- Holds twelve electrical pads in a removable massage head, and centres the head in the robot's coupling.
- Datum: head axis, and the plane of the pads' faces.
- Coupling: a metal bore of 40 mm; the head goes in and turns 16°. Gel must not get past.
- Head plate (metal) lies 6.5 mm behind the pad plane, with a 26 mm hole for wires. Two M2.5 screws come through it on a 32 mm circle, at 90° and 260°.
- Pads: 1.5 mm shank, flange 2.2 × 0.8 mm, bonded, faces flush. Opposite sprung pins push 1 N each.
- Two pads carry therapy radio frequency, ten low voltage. The pair needs 5 mm to each other and to the rest, 8 mm to metal.
- No pin may touch a wrong pad during the turn.
- 200 a year.

Insulation decides the layout. The radio-frequency pair goes in the middle on a 7.5 mm circle, 5.3 mm apart between flanges. The ten others lie on a 22 mm circle, also 5.3 mm away at the nearest, and the head plate's hole is 8.5 mm from the pair's shanks. On that ring the pads are 36° apart; the head turns 16°, less than half a pitch, so no pin reaches a neighbour.

Polycarbonate insulates, is tough and turns cleanly, and a mould for 200 a year isn't worth having. The disc is 39.8 mm across and 6.5 mm thick, with 0.1 mm of play all round in the coupling.

A groove 2 mm wide with a 37.6 mm floor takes a 1.5 mm O-ring, squeezed by a fifth against gel.

Each pad's flange sits in a counterbore, so the pin's push rests on plastic and not on the glue. The two M2.5 threads stand unevenly, and the disc fits one way only.

CAD program (CadQuery, mm):

```python
"""Pad carrier. It is also the head's nose in the coupling. z is the head's axis: the pads' faces lie on z = 93.5 and look down, and the head plate lies on z = 100."""

import math
import cadquery as cq

LEAD = 0.5  # lead-in chamfers
COUPLING_FACE = 100
COUPLING_BORE = 40
RF_PCD, SIGNAL_PCD, SIGNAL_POLES, CONTACT = 7.5, 22, 10, (1.5, 2.2, 0.8)  # pins and pads: shank, flange, its height
CONTACT_HOLE = CONTACT[0] + 0.05  # each is bonded in, and the pins' push rests on its flange
CONTACT_FACE = 93.5
CARRIER_PCD, CARRIER_SCREWS, CARRIER_PLAY = 32, (90, 260), 0.2  # two screws, set unevenly, clock each carrier
CARRIER_SEAL = (1.5, 2, 1.1)  # keeps gel from the contacts: cord, groove width, groove depth


def carrier_screws():
    r = CARRIER_PCD / 2
    return [(r * math.cos(math.radians(angle)), r * math.sin(math.radians(angle))) for angle in CARRIER_SCREWS]


def contacts(body):
    """The RF pair, then the low-voltage ring. The bayonet's turn is less than half its pitch, so no pin wipes a wrong pad."""
    hole = (CONTACT_HOLE, CONTACT[1] + 0.1, CONTACT[2])
    return (
        body.faces("<Z").workplane(origin=(0, 0, 0))
        .polarArray(RF_PCD / 2, 0, 360, 2).cboreHole(*hole)
        .polarArray(SIGNAL_PCD / 2, 180 / SIGNAL_POLES, 360, SIGNAL_POLES).cboreHole(*hole)
    )


def carrier_groove():
    """Its floor's diameter, and its two walls."""
    middle = (CONTACT_FACE + COUPLING_FACE) / 2
    return round(COUPLING_BORE - CARRIER_PLAY - 2 * CARRIER_SEAL[2], 1), middle - CARRIER_SEAL[1] / 2, middle + CARRIER_SEAL[1] / 2


floor, z0, z1 = carrier_groove()
groove = (
    cq.Workplane("XY", origin=(0, 0, z0))
    .circle(COUPLING_BORE / 2)
    .circle(floor / 2)
    .extrude(z1 - z0)
)
carrier = (
    cq.Workplane("XY", origin=(0, 0, CONTACT_FACE))
    .circle((COUPLING_BORE - CARRIER_PLAY) / 2)
    .extrude(COUPLING_FACE - CONTACT_FACE)
    .faces("<Z").chamfer(LEAD)
    .faces(">Z").chamfer(0.3)
    .cut(groove)
)
carrier = contacts(carrier)
carrier = carrier.faces(">Z").workplane(origin=(0, 0, 0)).pushPoints(carrier_screws()).hole(2.5)

result = carrier
```
